Screw cap of an oil bottle; it carries a thumb pump and a pouring tube. Datum: neck axis, z = 0 at the surrounding collar's top, +y front; mm.
- Neck 58-400: thread to 56.49 across, pitch 4.23, rim at z -11.5, under a 2 mm gasket 56.8 across.
- Collar: bore 65.15 from z -2 to 0, 60.9 below; keyways 3.2 wide at ±x.
- Head cover: snap ledges at both sides, radius 32.2, top at z 1.8; lever slot 22.4 wide at the back. Its keys, 1.3 thick, unscrew the cap with 5 Nm: eight radial, at -45, 45, 58, 71, 109, 122, 135 and 225° from +x, and two at each side, at y 1.75 and 7.25.
- Lever: 21 wide, on a 3 mm pin at y 4.5, z 7, pulling up with 166 N.
- Piston at y -16: lip 8.15 across, stroke 4.19, oil at 5 MPa; retaining ring 10.05 x 2.1; return spring round the cylinder, 12.8 inside, 15 outside.
- Valves that close upward against the cap: a 3 mm ball in a cone under the vent tube, and a 45° cone on a 3.2 mm seat at (-2.3, -16), z -11.1.
- Valve plate below: galleries (16.2, -4.2) to (4, -16), and (-2.3, -16) to (-8.6, 14.5).
- Above: spout, bore 9.75, seated at y 14.5, z 50.5; nozzle riser at (0, 23.1); 3.5 mm vent tube at (-13.5, -12.5).
- 200,000 a year; no unscrewing cores, no glue.

So many neighbours have to be joined tight without glue that I choose PP throughout and shear-weld them. Collar, valve plate, retaining ring, nozzle riser and spout each get a seat about 0.25 mm tight.

The thread is only 0.9 mm deep with a round crest, so it strips off a plain core once the two outer jaws have opened. A rib 0.5 mm high presses the gasket by a quarter on a narrow line, and a bead keeps the gasket in the cap.

The floor is sunk to z = -7.5, which makes room for the pump below the lever. The cylinder has an 8 mm bore in a 12 mm outside: 13 MPa of hoop stress at 5 MPa. Its pin is drawn on its own, so the bore stays parallel over the stroke.

The lever's lugs share 166 N and stand on two ribs that run from wall to wall. The pouring tube's bore widens downward by 0.6° a side, for a core from below. Two drains let water out of the sunk floor.

The part in CadQuery (millimetres):

```python
"""Deck. The screw cap inside the collar, which carries the pump and the pouring tube."""

from math import atan2, cos, degrees, radians, sin, tan
import cadquery as cq

SEAM = 155  # collar to shell; the heights of the head count from here, and +y is its front
WALL = 2
DRAFT, FINE_DRAFT = 1, 0.6
TIGHT = 0.09  # hard seats, each also ringed or knurled: interference on the diameter
WELD, WELD_H, LEAD = 0.25, 1.6, 0.3  # ultrasonic shear welds: interference across, depth, lead-in
SOFT_TIGHT, BITE = 0.2, 0.1  # seats of the soft tubes: interference on the diameter, height of the barb ring
NECK_R = 26.8
RIM_Z = 143.5
PITCH = 4.23
TURNS = 1.25
THREAD_Z = 136.2
THREAD_BASE = 2.1
FLANK = 25
RUN_OUT = 20
GASKET_T = 2
GASKET_SQUEEZE, SEAL_RIB_R, SEAL_RIB_H, GASKET_BEAD = 0.5, 25.3, 0.5, 0.7  # a narrow rib squeezes it, and a bead keeps it in the cap
HEAD_R = 35
COLLAR_H = 22.5
TAB_W, TAB_H, POST_W, POST_Y = 16.4, 6, 2.6, -29.3  # tab and overload post in the lever's slot
POST_L, POST_GAP, RIB_T = 5, 0.5, 1.6
SKIRT_R, CAP_THREAD_H = 28.25, 0.9  # inside thread: it clears the largest 58-400 neck (56.49), and is as deep as strips off a core
DECK_R, FLANGE_R, KEY_W = 30.3, 32.7, 3  # its seat in the collar
RING_R, RING_H, BARB, BARB_Z, BARB_W, BARB_RAMP = 32.1, 4.5, 0.5, 2, 40, 30  # snap ring for the shell
SHELL_KEY_T, SHELL_KEY_ANGLES = 1.3, (-45, 45, 58, 71, 109, 122, 135, 225)  # ten keys bear each way, these eight and one in the ring's opening at each side: 16 N each at 5 Nm
DRAIN_Y, DRAIN_W, DRAIN_H = -5, 5, 2.5
DECK_Z = RIM_Z - SEAM + GASKET_T - GASKET_SQUEEZE + SEAL_RIB_H
DECK_TOP = DECK_Z + WALL
LEVER_W = 21
LEVER_H = 6.8
LEVER_RISE = 12
PIN_Y = 4.5
PIN_Z = 7
PIN_D = 3
LUG_R = 3.6
LUG_T = 2.6
LEVER_UNDER = LEVER_H / 2 - WALL
LUG_X = LEVER_W / 2 + 0.3
PUMP_Y, BORE, CYLINDER_D, FLOOR_T, RETAINER_D, RETAINER_H = -16, 8, 12, 1.5, 9.8, 2.1
PISTON_HEAD = 4.4
DOME_R = 9
ARM = PIN_Y - PUMP_Y
STROKE = (LEVER_UNDER - DOME_R + ARM * sin(radians(LEVER_RISE))) / cos(radians(LEVER_RISE)) + DOME_R - LEVER_UNDER
FLOOR_TOP = DECK_Z + FLOOR_T
PISTON_Z = FLOOR_TOP + STROKE
RETAINER_Z = PISTON_Z + PISTON_HEAD
SEAT_D = 3.2
VALVE_ROOM = 6.6
BALL_ROOM = 4.9
SPOUT_Y = 14.5
SPOUT_D = 10
SPOUT_BORE = 7.4
CUP_FLOOR = 50.5
GALLERY_W = 2
GALLERY_H = 1.2
DUCT_D = 1.6
DUCT_ROOM = 3
BYPASS_R = 8.6
RISER_ROOM = 4.4
HOLDER_FOOT_T = 1.6
INLET, FEED, OUTLET, DUCT, RISER = (16.2, -4.2), (4, PUMP_Y), (-2.3, PUMP_Y), (-BYPASS_R, SPOUT_Y), (0, SPOUT_Y + BYPASS_R)
SUCTION = INLET, FEED, BALL_ROOM, DUCT_ROOM  # each gallery's ends, and the round rooms there
DELIVERY = OUTLET, DUCT, VALVE_ROOM, DUCT_ROOM
HOLDER_Z = DECK_TOP + GALLERY_H + WELD_H
VENT = (-13.5, -12.5)
VENT_Z = -5
AIR_HOLE = 2
VENT_CONE = 25
CAGE_D = 3.8
TUBE_D = 3.5
SOCKET_D = 6
SOCKET_L = 5
SLOT_W = 22.4


def slope(angle):
    return tan(radians(angle))


def turned(*outline):
    """An outline of (radius, z), revolved about z."""
    return cq.Workplane("XZ").polyline(outline).close().revolve(360, (0, 0, 0), (0, 1, 0))


def peg(d, z0, z1, draft=DRAFT):
    """A drafted round that is d across at z0 and narrows toward z1."""
    return turned((0, z0), (d / 2, z0), (d / 2 - abs(z1 - z0) * slope(draft), z1), (0, z1))


def rod(d, z0, z1):
    return peg(d, z0, z1, 0)


def ringed_socket(d, floor, mouth, bite=BITE):
    """The socket for a soft tube or stem of diameter d: a tight seat, a barb ring and a lead-in."""
    r, ring = (d - SOFT_TIGHT) / 2, (floor + mouth) / 2
    return turned((0, floor), (r, floor), (r, ring), (r - bite, ring), (d / 2 + 0.25, mouth), (0, mouth))


def trench(start, end, start_d, end_d, grow=0):
    """The plan of a straight gallery between two round rooms, grown by so much all round."""
    run = cq.Vector(*end) - cq.Vector(*start)
    middle = cq.Vector(*start) + run * 0.5
    return (
        cq.Sketch()
        .push([cq.Location(middle, cq.Vector(0, 0, 1), degrees(atan2(run.y, run.x)))])
        .rect(run.Length, GALLERY_W + 2 * grow)
        .push([start])
        .circle(start_d / 2 + grow)
        .push([end])
        .circle(end_d / 2 + grow)
        .clean()
    )


def bypass(grow=0):
    """The plan of the gallery that bends a quarter turn round the pouring tube, from riser to duct."""
    return (
        cq.Sketch()
        .push([(0, SPOUT_Y)])
        .circle(BYPASS_R + GALLERY_W / 2 + grow)
        .circle(BYPASS_R - GALLERY_W / 2 - grow, mode="s")
        .push([(-HEAD_R / 2, SPOUT_Y + HEAD_R / 2)])
        .rect(HEAD_R, HEAD_R, mode="i")
        .push([RISER])
        .circle(RISER_ROOM / 2 + grow)
        .push([DUCT])
        .circle(DUCT_ROOM / 2 + grow)
        .clean()
    )


def tapered(plan, z0, z1, angle):
    """A plan drawn from z0 to z1, where it is narrower; its corners stay sharp."""
    start = next(iter(plan)).outerWire()
    end = start.offset2D(-abs(z1 - z0) * slope(angle), "intersection")[0]
    return cq.Workplane(
        obj=cq.Solid.makeLoft([start.moved(cq.Location((0, 0, z0))), end.moved(cq.Location((0, 0, z1)))])
    )


def tongue(gallery):
    """The roof of a gallery: it hangs into the trench from z = 0, and is shear-welded to its walls all round."""
    plan = trench(*gallery, WELD / 2)
    body = cq.Workplane("XY").placeSketch(plan).extrude(LEAD - WELD_H)
    return body.union(tapered(plan, LEAD - WELD_H, -WELD_H, 40))


def thread(root, depth, z):
    """A right-hand ridge with a round crest, standing depth off the radius root (negative: inward); both ends run out."""
    out = 1 if depth > 0 else -1

    def flank(height, side):
        return root + out * height, z + side * (THREAD_BASE / 2 - height * slope(FLANK))

    brow = abs(depth) - 0.2
    helix = cq.Wire.makeHelix(PITCH, PITCH * TURNS, root, center=cq.Vector(0, 0, z))
    body = (
        cq.Workplane("XZ")
        .moveTo(*flank(brow, 1))
        .lineTo(*flank(-0.4, 1))
        .lineTo(*flank(-0.4, -1))
        .lineTo(*flank(brow, -1))
        .threePointArc((root + depth, z), flank(brow, 1))
        .close()
        .sweep(helix, isFrenet=True)
    )
    for turns, way in ((0, 1), (TURNS, -1)):
        corners = ((-0.2, -1), (abs(depth) + 0.1, RUN_OUT), (3, RUN_OUT), (3, -1))
        points = [
            ((root + out * height) * cos(radians(way * angle)), (root + out * height) * sin(radians(way * angle)))
            for height, angle in corners
        ]
        body = body.cut(
            cq.Workplane("XY")
            .polyline(points)
            .close()
            .extrude(0.4 * PITCH, both=True)
            .rotate((0, 0, 0), (0, 0, 1), 360 * turns)
            .translate((0, 0, z + PITCH * turns))
        )
    return body


def spout_r(z):
    """Outer radius of the deck's pouring tube."""
    return SPOUT_D / 2 + (CUP_FLOOR - z) * slope(FINE_DRAFT)


def drains():
    """Two openings at floor level through wall and rib: water and drips run out under the collar."""
    grow = HEAD_R * slope(FINE_DRAFT)
    near = cq.Sketch().rect(DRAIN_W, DRAIN_H).vertices().fillet(0.6)
    far = cq.Sketch().rect(DRAIN_W + 2 * grow, DRAIN_H + 2 * grow).vertices().fillet(0.6 + grow)
    body = (
        cq.Workplane("YZ", origin=(LUG_X - 0.5, DRAIN_Y, DECK_TOP + DRAIN_H / 2))
        .placeSketch(near, far.moved(cq.Location((0, 0, HEAD_R))))
        .loft()
    )
    return body.union(body.mirror("YZ"))


foot, top, gasket = 0.5 - COLLAR_H, RETAINER_Z + RETAINER_H, RIM_Z - SEAM - 0.1
lugs = [(side * (LUG_X + LUG_T / 2), PIN_Y) for side in (-1, 1)]

# threaded skirt with the gasket's rib and bead, sunk floor, flange and two keys
deck = turned(
    (0, DECK_Z), (SEAL_RIB_R - 0.6, DECK_Z), (SEAL_RIB_R - 0.25, DECK_Z - SEAL_RIB_H), (SEAL_RIB_R + 0.25, DECK_Z - SEAL_RIB_H), (SEAL_RIB_R + 0.6, DECK_Z),
    (SKIRT_R - 0.04, DECK_Z), (SKIRT_R, gasket), (SKIRT_R - GASKET_BEAD, gasket - 0.3), (SKIRT_R - GASKET_BEAD, gasket - 0.6), (SKIRT_R + 0.01, gasket - 1.2),
    (SKIRT_R + 0.13, foot), (DECK_R - 0.1, foot), (DECK_R, -WALL), (FLANGE_R - LEAD, -WALL), (FLANGE_R, LEAD - WALL), (FLANGE_R, 0),
    (RING_R - WALL, 0), (SKIRT_R + 0.2, -1.5), (SKIRT_R, DECK_TOP), (0, DECK_TOP),
)
deck = deck.union(thread(SKIRT_R, -CAP_THREAD_H, THREAD_Z - SEAM - THREAD_BASE + (SKIRT_R - NECK_R) * slope(FLANK) - 0.03))
deck = deck.union(
    cq.Workplane("XY", origin=(0, 0, -2 * WALL))
    .pushPoints([(-DECK_R, 0), (DECK_R, 0)])
    .box(3, KEY_W, WALL, centered=(True, True, False))
)

# snap ring for the shell, open at the lever and for the shell's keys
openings = (
    cq.Sketch()
    .push([(0, PIN_Y)])
    .rect(80, 2 * LUG_R)
    .push([(0, -HEAD_R)])
    .rect(SLOT_W, 20)
    .push([cq.Location((0, 0, 0), (0, 0, 1), angle) * cq.Location((RING_R, 0, 0)) for angle in SHELL_KEY_ANGLES])
    .rect(6, SHELL_KEY_T + 0.4)
)
snap_ring = (
    turned((RING_R - 1, BARB_Z - (1 + BARB) * slope(BARB_RAMP)), (RING_R + BARB, BARB_Z), (RING_R + BARB, BARB_Z + 0.6), (RING_R - 0.6, RING_H - 0.1), (RING_R - 1, RING_H - 0.1))
    .intersect(cq.Workplane("XY").box(2 * HEAD_R, BARB_W, 20))
    .union(turned((RING_R - WALL, 0), (RING_R, 0), (RING_R - 0.05, BARB_Z + 1), (RING_R - 0.5, RING_H), (RING_R - WALL + 0.1, RING_H)))
    .cut(cq.Workplane("XY").placeSketch(openings).extrude(RING_H, taper=-DRAFT))
)
deck = deck.union(snap_ring)

# the tab that closes the foot of the lever's slot, with a bevelled top
tab = turned(
    (FLANGE_R - WALL, 0), (FLANGE_R, 0), (FLANGE_R - 0.13, TAB_H - 0.6), (FLANGE_R - 0.7, TAB_H), (FLANGE_R - WALL + 0.15, TAB_H)
).intersect(cq.Workplane("XY", origin=(0, -HEAD_R, 0)).rect(TAB_W, 20).extrude(TAB_H, taper=DRAFT))
deck = deck.union(tab)

# overload post: the lever meets it only when bent, after the piston has bottomed
deck = deck.union(
    cq.Workplane("XY", origin=(0, POST_Y + POST_L / 2, DECK_TOP))
    .rect(POST_W, POST_L)
    .extrude(PIN_Z + LEVER_UNDER - POST_GAP - DECK_TOP, taper=FINE_DRAFT)
)

# lugs for the lever, on two ribs that run from wall to wall
floor = cq.Workplane("XY", origin=(0, 0, DECK_TOP))
ribs = (
    floor.pushPoints(lugs)
    .rect(RIB_T, 4 * HEAD_R)
    .extrude(-DECK_TOP, taper=FINE_DRAFT)
    .intersect(rod(2 * RING_R - WALL, -WALL, 0).union(rod(2 * SKIRT_R + WALL, DECK_TOP, -WALL)))
)
lever_lugs = (
    cq.Workplane("XY", origin=(0, 0, DECK_TOP))
    .pushPoints(lugs)
    .rect(LUG_T + 0.3, 2 * LUG_R)
    .extrude(PIN_Z + LUG_R - DECK_TOP, taper=FINE_DRAFT)
)
pin = cq.Workplane("YZ").center(PIN_Y, PIN_Z).circle((PIN_D - TIGHT) / 2).extrude(20, both=True)
deck = deck.union(ribs.union(lever_lugs).cut(pin))
deck = deck.cut(drains())

# tongues for the valve plate, the pouring tube, and the trench that the nozzle holder roofs
for gallery in (SUCTION, DELIVERY):
    deck = deck.union(tongue(gallery).translate((0, 0, DECK_Z)))
holder_foot = (
    cq.Workplane("XY", origin=(0, 0, DECK_TOP))
    .placeSketch(bypass(HOLDER_FOOT_T))
    .extrude(HOLDER_Z - DECK_TOP)
)
web = (
    cq.Workplane("XY", origin=(0, 0, DECK_TOP))
    .polyline([(0, SPOUT_Y), DUCT, (-BYPASS_R * cos(radians(45)), SPOUT_Y + BYPASS_R * sin(radians(45))), RISER])
    .close()
    .extrude(HOLDER_Z - DECK_TOP)
)
deck = deck.union(holder_foot.union(web))
spout = turned(
    (0, DECK_TOP), (spout_r(DECK_TOP), DECK_TOP), (spout_r(CUP_FLOOR - LEAD), CUP_FLOOR - LEAD), (SPOUT_D / 2 - LEAD, CUP_FLOOR), (0, CUP_FLOOR)
)
deck = deck.union(spout.translate((0, SPOUT_Y, 0)))
deck = deck.cut(peg(SPOUT_BORE, CUP_FLOOR, DECK_Z, -FINE_DRAFT).translate((0, SPOUT_Y, 0)))
deck = deck.cut(tapered(bypass(), HOLDER_Z, DECK_TOP, DRAFT))

# socket for the vent tube, over the cone for its ball
vent_cone = turned(
    (0, DECK_Z), (CAGE_D / 2, DECK_Z), (AIR_HOLE / 2, DECK_Z + (CAGE_D - AIR_HOLE) / 2 / slope(VENT_CONE)), (AIR_HOLE / 2, VENT_Z), (0, VENT_Z)
)
deck = (
    deck.union(peg(SOCKET_D + 0.8, DECK_TOP, VENT_Z + SOCKET_L).translate((*VENT, 0)))
    .cut(vent_cone.translate((*VENT, 0)))
    .cut(ringed_socket(TUBE_D, VENT_Z, VENT_Z + SOCKET_L).translate((*VENT, 0)))
)

# cylinder, parallel over the stroke, with a lead-in for the piston's lip; in its floor a groove joins the feed hole to the outlet's seat
bore = turned(
    (0, FLOOR_TOP), (BORE / 2, FLOOR_TOP), (BORE / 2, PISTON_Z + 1), (BORE / 2 + 0.03, RETAINER_Z - 0.9), (BORE / 2 + 0.35, RETAINER_Z),
    (RETAINER_D / 2, RETAINER_Z), (RETAINER_D / 2, top), (0, top),
)
deck = deck.union(peg(CYLINDER_D + 0.3, DECK_TOP, top).translate((0, PUMP_Y, 0))).cut(bore.translate((0, PUMP_Y, 0)))
deck = deck.cut(
    cq.Workplane("XY", origin=((FEED[0] + OUTLET[0]) / 2, PUMP_Y, FLOOR_TOP))
    .slot2D(FEED[0] - OUTLET[0] + DUCT_D - 0.3, DUCT_D - 0.3)
    .extrude(-0.6)
)
for place, d, end in ((FEED, DUCT_D, FLOOR_TOP), (OUTLET, SEAT_D, FLOOR_TOP), (DUCT, DUCT_D, DECK_TOP)):
    deck = deck.cut(rod(d, DECK_Z - WELD_H, end).translate((*place, 0)))

result = deck
```
